- Takes a servo motor's torque to the two crankshaft gears of a robot wrist's reducer. Distances are from the motor's flange face.
- Motor shaft: 23.88 mm, 18 serrations 1.5 deep, from a 30 mm shoulder at 5 mm to its end at 32 mm, with an M6 thread in its end.
- Oil seal for a 35 mm shaft, from 7.5 to 14.5 mm.
- The way in is a 39 mm bore from 22 to 85 mm.
- Crankshaft gears: module 1.25, 54 teeth, 11 mm wide from 88 mm, on opposite sides at 45 mm centres.
- Peak torque 35 N m, about 3,600 rpm, in oil.
- Must come out together with the motor.
- Yearly need: 1,000.

Centres of 45 mm with 54 teeth of module 1.25 leave 18 teeth for the pinion. At 35 N m the two meshes share 35 / 0.01125 = 3,110 N. Each tooth carries about 1,555 N, or some 365 MPa at its root by Lewis. That asks for case-hardened 16MnCr5, turned, hobbed and hardened. The two meshes face each other, so they do not bend the long stem.

The teeth run from 87 to 100 mm, 1 mm past the mating gears at each end. Behind them the stem is 19 mm, under the 19.4 mm root, so the hob runs out freely. Torsion there is about 26 MPa.

The near end is a 35 mm sleeve on which the oil seal runs. Inside it is a 24 mm serrated bore, with 0.12 mm of play for distortion in hardening. Its serrations end blind at 33 mm, where a plain 21 mm bore behind them would stop the slotting tool 1.5 mm short of their full depth on each side. So the tool runs out into a groove of 25 mm diameter, from 33 to 37 mm, which clears the serrations by 0.5 mm and leaves 5 mm of wall in the sleeve. A 6.6 mm hole right through takes a long M6 screw, which ties the pinion to the shaft. A copper sealing ring under the screw's head keeps the oil from passing through the hole to the motor.

The model, in CadQuery:

```python
"""A5 pinion."""

import math
import cadquery as cq

CLEARANCE = {3: 3.4, 4: 4.5, 5: 5.5, 6: 6.6, 8: 9, 10: 11, 12: 13.5, 16: 17.5, 24: 26}


def polar(radius, angle):
    return radius * math.cos(math.radians(angle)), radius * math.sin(math.radians(angle))


# Wrist motor
shaft = 24
reach = 32  # of the shaft, from the flange
tie = 6  # the thread in the shaft's end
seal = (35, 47, 7)  # runs on the pinion's sleeve
SHAFT_SHOULDER = 5
SERRATIONS = 18
SERRATION_DEPTH = 1.5

# A5 reducer
length = 63
wall = 22  # of the piece that the carrier is screwed to
module, teeth, wide = 1.25, 18, 11
gear_z = length + 3

BACKLASH = 0.06  # of the module


def gear(module, teeth, start, end, turn=0):
    """Involute teeth of 20 degrees; one tooth points along x before the turn."""
    pitch = module * teeth / 2
    base, root, tip = pitch * math.cos(math.radians(20)), pitch - 1.25 * module, pitch + module
    roll = lambda r: math.degrees(math.tan(math.acos(base / r)) - math.acos(base / r))
    half = lambda r: 90 / teeth - math.degrees(BACKLASH * module / 2 / pitch) + roll(pitch) - roll(max(r, base))
    outline = cq.Workplane("XY", origin=(0, 0, start)).moveTo(*polar(root, turn - half(root)))
    for k in range(teeth):
        mid = turn + 360 * k / teeth
        if k:
            outline = outline.lineTo(*polar(root, mid - half(root)))
        outline = (
            outline.lineTo(*polar(base, mid - half(base)))
            .threePointArc(polar(pitch, mid - half(pitch)), polar(tip, mid - half(tip)))
            .lineTo(*polar(tip, mid + half(tip)))
            .threePointArc(polar(pitch, mid + half(pitch)), polar(base, mid + half(base)))
            .lineTo(*polar(root, mid + half(root)))
        )
    return outline.close().extrude(end - start)


def serration(d):
    """The outline of a serrated shaft or bore of that outside diameter."""
    step, root = 360 / SERRATIONS, d / 2 - SERRATION_DEPTH
    return [polar(r, step * (k + share)) for k in range(SERRATIONS) for r, share in ((root, -0.35), (d / 2, -0.15), (d / 2, 0.15), (root, 0.35))]


sleeve = seal[0] / 2
socket = reach + 1  # where the serrated bore ends
start, end = wall + gear_z - 1, wall + gear_z + wide + 1
stem = math.floor(module * (teeth - 2.5) - 0.3) / 2
tip = module * (teeth + 2) / 2

# the blank's outside, (r, z) from the motor's end
profile = [
    (sleeve - 0.5, SHAFT_SHOULDER),
    (sleeve, SHAFT_SHOULDER + 0.5),
    (sleeve, socket + 7),
    (sleeve - 1, socket + 10),
    (stem, socket + 20),
    (stem, start),
    (tip, start),
    (tip, end - 0.5),
    (tip - 0.5, end),
]

root, hole = shaft / 2 - SERRATION_DEPTH, CLEARANCE[tie] / 2
groove = shaft / 2 + 0.5  # the tool that slots the serrations runs out into it
bore = [
    (hole, end),
    (hole, socket + 4),
    (groove, socket + 4),
    (groove, socket),
    (root, socket),
    (root, SHAFT_SHOULDER + 0.5),
    (root + 0.5, SHAFT_SHOULDER),
]

blank = cq.Workplane("XZ").polyline(profile + bore).close().revolve(360, (0, 0, 0), (0, 1, 0))

tooth_gaps = (
    cq.Workplane("XY", origin=(0, 0, start))
    .circle(module * (teeth + 4) / 2)
    .extrude(end - start)
    .cut(gear(module, teeth, start, end))
)

serrated = (
    cq.Workplane("XY", origin=(0, 0, SHAFT_SHOULDER))
    .polyline(serration(shaft))
    .close()
    .extrude(socket + 1 - SHAFT_SHOULDER)
)

result = blank.cut(tooth_gaps).cut(serrated)
```
